A painting robot's pedestal is kept above booth pressure with clean air. A flat plate carrying pressure switches closes an opening in its side, and this part seals the joint.

Requirements, from the middle of the opening:
- Plate: 228 × 98 mm, corners R12, painted aluminium, 12 mm thick.
- Opening in the milled cast face: 184 × 54 mm, corners R12.
- Six M6 screws pass through the joint at (±103, ±38) and (0, ±38).
- Inside pressure is normally up to 4.4 kPa, and 20 kPa in a fault.
- Paint solvent and its vapour reach the outer edge.
- The plate comes off for service, and the joint must seal again.
- 400 a year.

The pressure is small: 20 kPa on the opening pushes with only about 200 N. Solvent decides the material, so I take FKM sheet, about 60 Shore A. It stands hydrocarbons but swells in ketones and esters, so its life with the user's solvents is to be tested.

The gasket is a band 7 mm wide round the opening, with an ear 12 mm wide out to each screw. The screw holes, 6.6 mm, lie outside the band, so no hole opens a leak path, and the ears leave 2.7 mm of rubber round them. The screws also locate the gasket during fitting. Outside the band the joint is open, so paint that creeps in must be wiped off when the plate comes off.

Sheet of 1.5 mm is squeezed to 1.25 mm, 17%, which takes up paint and small unevenness in the two faces. This is why the band is narrow. Rubber over the whole land between plate edge and opening, 22 mm wide and gripped by both faces, can hardly spread: its stiffness is about 190 MPa, so 17% takes some 32 MPa on 12,200 mm², or 390 kN, and six M6 screws give under 100 kN even at their limit. The band's stiffness is about 24 MPa, so 17% takes about 4 MPa, some 20 kN with the ears, or a little over 3 kN a screw. An M6 screw can give far more and would crush the band, so the screws are tightened in turn only until the gap at the plate's edge is 1.25 mm all round, by feeler gauge.

One flat outline with a window and six round holes suits a steel-rule die. That tool is cheap enough for 400 a year and cuts everything in one stroke.

CAD program (CadQuery, mm):

```python
"""Manifold gasket."""

import math
import cadquery as cq


def corners(x, y):
    return [(x, y), (-x, y), (-x, -y), (x, -y)]


CLEARANCE = {3: 3.4, 4: 4.5, 5: 5.5, 6: 6.6, 8: 9, 10: 11, 12: 13.5, 16: 17.5, 20: 22}
GASKET = 1.5

MANIFOLD_WINDOW = (184, 54, 12)
MANIFOLD_SCREWS = [*corners(103, 38), (0, 38), (0, -38)]
BAND, EAR_R = 7, 6  # a band over the whole land would be too stiff for the screws to squeeze
EAR_ROOTS = [*corners(80, 15), (0, 15), (0, -15)]  # inside the window, which trims the ears


def panel(wide, high, r):
    return cq.Workplane("XY").rect(wide, high).extrude(thick).edges("|Z").fillet(r)


thick = GASKET
screw = 6

wide, high, r = MANIFOLD_WINDOW
plate = panel(wide + 2 * BAND, high + 2 * BAND, r + BAND)

for (x, y), (root_x, root_y) in zip(MANIFOLD_SCREWS, EAR_ROOTS):
    length = math.hypot(x - root_x, y - root_y) + 2 * EAR_R
    angle = math.degrees(math.atan2(y - root_y, x - root_x))
    ear = (
        cq.Workplane("XY")
        .center((x + root_x) / 2, (y + root_y) / 2)
        .slot2D(length, 2 * EAR_R, angle)
        .extrude(thick)
    )
    plate = plate.union(ear)

plate = plate.cut(panel(wide, high, r))

screws = cq.Workplane("XY").pushPoints(MANIFOLD_SCREWS).circle(CLEARANCE[screw] / 2).extrude(thick)

result = plate.cut(screws)
```
